The feed screw of a pipe cutter pushes its slide forward through this bearing.

- Screw tip: flat, 7.9 mm in diameter and plain for 3.5 mm, with a 0.3 mm chamfer round its end and a small centre hole 1.7 mm across. It is turned slowly by hand under up to 1.5 kN.
- Slide: a zinc wall 12.5 mm thick with a reamed 6 mm hole on the screw's axis. The screw's end face must lie 1.5 mm behind the wall's rear face.
- Behind the wall is a round-bottomed trough of 5.5 mm radius, open at the top. The wall's rear face has 0.7° of casting draft and leans away from the trough toward the top. A liner begins 4.8 mm from the wall.
- The bearing must centre the tip and stay in place when the screw is drawn back.
- Grease only, renewed now and then. 8,000 a year.

Steel turning on zinc under 1.5 kN would wear it away, so the tip gets a phosphor bronze cup. The cup is 8 mm in diameter and 3 mm deep, which centres the 7.9 mm tip and holds grease round it. Its floor is flat: the tip bears on about 39.5 mm², at 38 MPa.

The floor is 1.5 mm thick, which puts the screw's end where it has to be. Below it, a flange of 10.8 mm diameter spreads the thrust over 63 mm² of zinc, at 24 MPa, if its seat is square to the hole. The wall as cast is not: its draft would let the flange touch only at its lower edge, with a gap of 0.13 mm at the top. The slide's designer is therefore asked to cast the wall 0.3 mm thicker and have its rear face milled square to the hole, back to 12.5 mm, before the bearing is pressed in. That leaves 0.17 mm to cut at the flange's top. An end mill from above can't reach the foot of the round trough, so the cutter is a 10.9 mm back spot-facer, drawn against the wall by a shaft through the 6 mm hole. At 4.5 mm long, the flange stops 0.3 mm short of the liner.

The shank only locates and holds. It is 6.03 mm in diameter, a press fit in the 6 mm hole, and 8 mm long with a 0.5 mm lead. The piece is turned from bar: the shank first, then the cup bored from the other end.

CAD program (FreeCAD, mm):

```python
"""Tip bearing."""

import FreeCAD as App
import Part
from FreeCAD import Vector

BEARING_D, BEARING_L, BEARING_LEAD, FLANGE_D, FLANGE_L, CUP_D, CUP_DEPTH = 6.03, 8, 0.5, 10.8, 4.5, 8, 3

flange = Part.makeCylinder(FLANGE_D / 2, FLANGE_L)
bearing = Part.makeCylinder(BEARING_D / 2, BEARING_L - BEARING_LEAD, Vector(0, 0, BEARING_LEAD - BEARING_L))
lead = Part.makeCone(BEARING_D / 2 - BEARING_LEAD, BEARING_D / 2, BEARING_LEAD, Vector(0, 0, -BEARING_L))
cup = Part.makeCylinder(CUP_D / 2, CUP_DEPTH, Vector(0, 0, FLANGE_L - CUP_DEPTH))

result = flange.multiFuse([bearing, lead]).cut(cup).removeSplitter()
Part.show(result)
```
